Cats enter a turning litter drum through this part, which frames the hole and keeps litter in. The drum's flat front, 338 mm across, has an opening 280.8 mm across in a 3.4 wall, with six 3.3 holes for 2.9 x 9.5 tapping screws at radius 150, every 60° from the right-hand side. At rest litter lies up to 142 below the axis. In a cycle the drum makes half a turn anticlockwise, seen from the front, and litter then slides against what was the upper left. A partition's tongue, its near face 128 from the axis on the left and its top leaning 17° toward the axis, comes through the opening to 9.4 ahead of the front and needs backing. At least 210 must stay clear. An 8 kg cat steps on the lower edge, and urine may run down the joint. 30,000 a year.

One polypropylene moulding can be bezel, sill and litter stop together, which leaves fewer joints to leak.

The bezel is a hollow ring, 338 outside and 280 inside, standing 15 mm proud. Its inner neck and outer rim both land on the drum's front. The screws come from inside at radius 150, nearer the neck, so as to pull that edge tight, where urine would run. For that their bosses end 0.3 mm short of the neck's edge; flush with it, they would meet the drum themselves and take the pull. As a dry joint with screws 150 mm apart would still seep, the neck is set in a thin bead of butyl sealant, which sticks to polypropylene as silicone doesn't.

A flat guard closes the bottom up to 115 below the axis, 27 above the litter. Its top turns in by 10 mm, which stiffens it and gives paws a blunt edge. For the half turn, a lip from 96° to 191° reaches in to radius 123. It is 2 thick, with a bead 3 wide along its edge.

The guard leaves 255 mm of height open below the bezel's top, or 238 below the lip, and the lip leaves 263 of width. A short rib backs the partition's tongue. Screw bosses stand in the ring's hollow, and everything draws along the axis.

The part in build123d (millimetres):

```python
"""Entrance ring. The stepped bezel, with the litter lip at the upper left and the guard over the sill.
The y axis is the drum's axis, with the drum's front at y = -243 and the cat's side beyond it; z is up."""

import math
from build123d import *

WALL = 2.4  # shells
DRAFT, FINE_DRAFT = 1, 0.6  # degrees: walls and posts; screw bosses, ribs and bores
SMALL = 2.9
FACE_Y = -243
GLOBE_WALL = 3.4
INNER_FRONT = FACE_Y + GLOBE_WALL
ENTRANCE, RING_R, RING_Y, THROAT_Y = 280, 169, -258, -253
THROAT_R = ENTRANCE / 2  # the bezel's section, as (radius, y)
RING_FACE = [(THROAT_R, THROAT_Y), (THROAT_R + 4, RING_Y + 1.5), (THROAT_R + 7, RING_Y), (THROAT_R + 14, RING_Y), (THROAT_R + 16, RING_Y + 8), (RING_R - 4, FACE_Y - 4.5),
             (RING_R, FACE_Y - 1.2), (RING_R, FACE_Y)]
RING_HOLLOW = [(RING_R - 3, FACE_Y), (RING_R - 5, FACE_Y - 2.4), (THROAT_R + 14.2, RING_Y + 9.8), (THROAT_R + 12.2, RING_Y + 2.3), (THROAT_R + 6, RING_Y + 2.6), (THROAT_R + 2.8, THROAT_Y + 0.8)]
RING_NECK = [(THROAT_R + 2.6, FACE_Y), (THROAT_R + 0.3, FACE_Y)]
RING_SCREW_R = 150
RING_BOSS_GAP = 0.3  # the bosses end short of the drum, so that the screws pull the neck tight on its butyl sealant
LIP_R, LIP_FROM, LIP_TO, LIP_CORNER, LIP_BEAD, GUARD_Z = 123, 96, 191, 12, 3, -115
SCREEN_ANGLE, SCREEN_OFF = 17, 128  # the partition's lean, and its near face's distance from the axis
SIEVE_TOP = -8


def sin(angle):
    return math.sin(math.radians(angle))


def cos(angle):
    return math.cos(math.radians(angle))


def tan(angle):
    return math.tan(math.radians(angle))


FLIP = Rot(180, 0, 0)
TO_REAR = Rot(-90, 0, 0)
SCREEN = Location(Plane((-SCREEN_OFF * cos(SCREEN_ANGLE), 0, SCREEN_OFF * sin(SCREEN_ANGLE)), x_dir=(0, -1, 0), z_dir=(-cos(SCREEN_ANGLE), 0, sin(SCREEN_ANGLE))))
RING_SEATS = [Rot(0, 60 * k, 0) * Pos(RING_SCREW_R, INNER_FRONT, 0) * TO_REAR for k in range(6)]


def peg(d, root, tip, draft=DRAFT):
    """A drafted round post along z, d across at its tip."""
    return Solid.make_cone(d / 2 + abs(tip - root) * tan(draft), d / 2, abs(tip - root), Plane((0, 0, root), x_dir=(1, 0, 0), z_dir=(0, 0, tip - root)))


def block(width, length, root, tip, corner=0, draft=DRAFT):
    """A drafted rib or box along z, width by length at its root."""
    with BuildPart() as part:
        with BuildSketch():
            RectangleRounded(width, length, corner) if corner else Rectangle(width, length)
        extrude(amount=abs(tip - root), taper=draft)
    return Pos(0, 0, root) * (part.part if tip > root else FLIP * part.part)


def turned(*profile):
    """A solid about z from its (radius, z) corners."""
    with BuildPart() as part:
        with BuildSketch(Plane.XZ):
            Polygon(*profile, align=None)
        revolve(axis=Axis.Z)
    return part.part


def bosses(seats, grip, screw, length):
    """Screw bosses whose tips lie grip under the seats."""
    return [seat * peg(2 * screw + 0.4, -grip - length, -grip, FINE_DRAFT) for seat in seats]


def pilots(seats, grip, screw, depth):
    """Cored pilot holes with a lead-in."""
    r = 0.385 * screw
    hole = turned((0, 0.2), (screw / 2 + 0.1, 0.2), (screw / 2 + 0.1, 0), (r, -0.6), (r - depth * tan(0.55), -depth), (0, -depth))
    return [seat * Pos(0, 0, -grip) * hole for seat in seats]


def lip_outline(inset=0):
    turn = math.degrees(inset / LIP_R)
    with BuildSketch() as lip:
        with BuildLine():
            inner = CenterArc((0, 0), LIP_R + inset, LIP_FROM + turn, LIP_TO - LIP_FROM - 2 * turn)
            outer = CenterArc((0, 0), THROAT_R + 4 + inset, LIP_FROM + turn, LIP_TO - LIP_FROM - 2 * turn)
            Line(inner @ 0, outer @ 0)
            Line(inner @ 1, outer @ 1)
        make_face()
        fillet(lip.vertices().sort_by_distance((0, 0, 0))[:2], LIP_CORNER - inset)
    return lip.sketch


with BuildPart() as ring:
    with BuildSketch(Plane.YZ) as profile:
        Polygon(*[(y, radius) for radius, y in RING_FACE + RING_HOLLOW + RING_NECK], align=None)
        fillet([v for v in profile.vertices() if any(math.dist((v.Y, v.X), corner) < 0.01 for corner in RING_FACE[1:-2])], 2.5)
    revolve(axis=Axis.Y)
    add(bosses(RING_SEATS, GLOBE_WALL + RING_BOSS_GAP, SMALL, FACE_Y - RING_Y - 1.5 - RING_BOSS_GAP))
    add(pilots(RING_SEATS, GLOBE_WALL + RING_BOSS_GAP, SMALL, 12 - RING_BOSS_GAP), mode=Mode.SUBTRACT)
    with BuildSketch(Plane.XZ.offset(-THROAT_Y)):
        add(lip_outline())
    extrude(amount=WALL - 0.4)
    with BuildSketch(Plane.XZ.offset(-THROAT_Y)):  # the bead along its edge
        add(lip_outline())
        add(lip_outline(LIP_BEAD), mode=Mode.SUBTRACT)
    extrude(amount=WALL + 0.5)
    with BuildSketch(Plane.XZ.offset(-THROAT_Y)):
        Circle(THROAT_R + 1)
        with Locations((0, GUARD_Z)):
            Rectangle(400, 400, align=(Align.CENTER, Align.MIN), mode=Mode.SUBTRACT)
    extrude(amount=-WALL)
    add(Pos(0, THROAT_Y, GUARD_Z - 1) * TO_REAR * block(2 * math.sqrt((THROAT_R + 1.5) ** 2 - (GUARD_Z - 1) ** 2), 2, 1, FACE_Y - THROAT_Y, draft=FINE_DRAFT))  # the guard's top turns in
    add(SCREEN * Pos(-THROAT_Y, SIEVE_TOP + 22, -0.9) * Rot(0, -90, 0) * block(1.4, 40, -1, 6, draft=FINE_DRAFT))  # it backs the partition's tongue

result = ring.part
```
